Six M5 bolts stick out of a router's side plate, each carrying a V wheel that grips a rail from above or below. Their free ends need tying together, so that no wheel hangs on one end of its bolt.

Datum is the middle upper bolt. The upper bolts are at 0 and 35 mm to either side. The lower ones turn in eccentrics centred 51.9 mm below, at -35.6, -0.6 and +34.4 mm, and each bolt can swing 0.6 mm round its centre while the fitter sets the wheels. 10 mm spacers meet your part on one side. Lock nuts go on the other, with 10 mm washers on the lower three.

There is 13.5 mm from the spacers' ends to the machine's bed, nuts included, and a frame member 14 mm below the lower bolts. Allow 100 N at any bolt end. We build 2,000 a year.

This is a flat tie with six holes, so it is laser-cut from 3.04 mm 6061-T6, black anodised, with no drilling or milling after the laser. 100 N on a 5 mm bolt gives 100 / (5 x 3.04) = 6.6 N/mm² in the hole, so a thicker plate would only take up room.

The upper holes are 5.5 mm and place the plate. The lower ones must let the bolts swing: a 5 mm bolt with 0.6 mm throw sweeps 6.2 mm, so they are 6.5 mm. A 10 mm washer still overlaps the edge by about 1 mm with the bolt at full throw.

The outline is 84 x 66 mm and runs 7 mm past the bolt centres. That backs the washers fully and stays 7 mm above the frame member. The sides are drawn in by 5 mm at mid-height.

The part in FreeCAD (millimetres):

```python
"""Inner plate. It lies flat, with y counted from the floor under the machine; the middle upper bolt is at x = 0, y = 97.95."""

import math

import FreeCAD as App
import Part
from FreeCAD import Vector

CLEAR = {2.5: 2.7, 3: 3.4, 4: 4.5, 5: 5.5}
THIN_PLATE = 3.04
MODULE = 20
RAIL_Z = 72
RAIL_TOP = RAIL_Z + MODULE
WHEEL_PRELOAD = 0.05  # set with the eccentrics
WHEEL_RISE = 6 - WHEEL_PRELOAD  # of the axle over the rail's face
ECCENTRIC_THROW = 0.6
AXLE_ROOM = 6.5  # in the inner plate, for the eccentric's throw
Y_WHEELS = (-35, 0, 35)
Y_AXLE_Z = (RAIL_TOP + WHEEL_RISE, RAIL_Z - MODULE - WHEEL_RISE)
INNER_HALF, INNER_WAIST, INNER_Z, INNER_WAIST_Z = 42, 37, (39, 105), (58, 86)


def outline(corners):
    """A face through corners (x, y, radius), which run anticlockwise."""
    points = [Vector(x, y, 0) for x, y, radius in corners]
    arcs = []
    for i, (x, y, radius) in enumerate(corners):
        corner = points[i]
        back = (points[i - 1] - corner).normalize()
        ahead = (points[(i + 1) % len(points)] - corner).normalize()
        half = back.getAngle(ahead) / 2
        setback = radius / math.tan(half)
        middle = (back + ahead).normalize() * (radius / math.sin(half) - radius)
        arcs.append((corner + back * setback, corner + middle, corner + ahead * setback))
    edges = []
    for i, (start, middle, end) in enumerate(arcs):
        edges.append(Part.Arc(start, middle, end).toShape())
        edges.append(Part.LineSegment(end, arcs[(i + 1) % len(arcs)][0]).toShape())
    return Part.Face(Part.Wire(edges))


SIDE_SEATS = [(u - ECCENTRIC_THROW, Y_AXLE_Z[1]) for u in Y_WHEELS]


def inner_plate_blank():
    (low, high), (hip, shoulder) = INNER_Z, INNER_WAIST_Z
    step = INNER_HALF - INNER_WAIST
    side = [(INNER_HALF, low, 5), (INNER_HALF, hip - step, 4), (INNER_WAIST, hip, 4), (INNER_WAIST, shoulder, 4), (INNER_HALF, shoulder + step, 4), (INNER_HALF, high, 5)]
    return outline(side + [(-u, z, r) for u, z, r in side[::-1]])


plate = inner_plate_blank().extrude(Vector(0, 0, THIN_PLATE))
holes = [Part.makeCylinder(CLEAR[5] / 2, THIN_PLATE + 2, Vector(u, Y_AXLE_Z[0], -1)) for u in Y_WHEELS]
holes += [Part.makeCylinder(AXLE_ROOM / 2, THIN_PLATE + 2, Vector(u, z, -1)) for u, z in SIDE_SEATS]

result = plate.cut(holes)
Part.show(result)
```
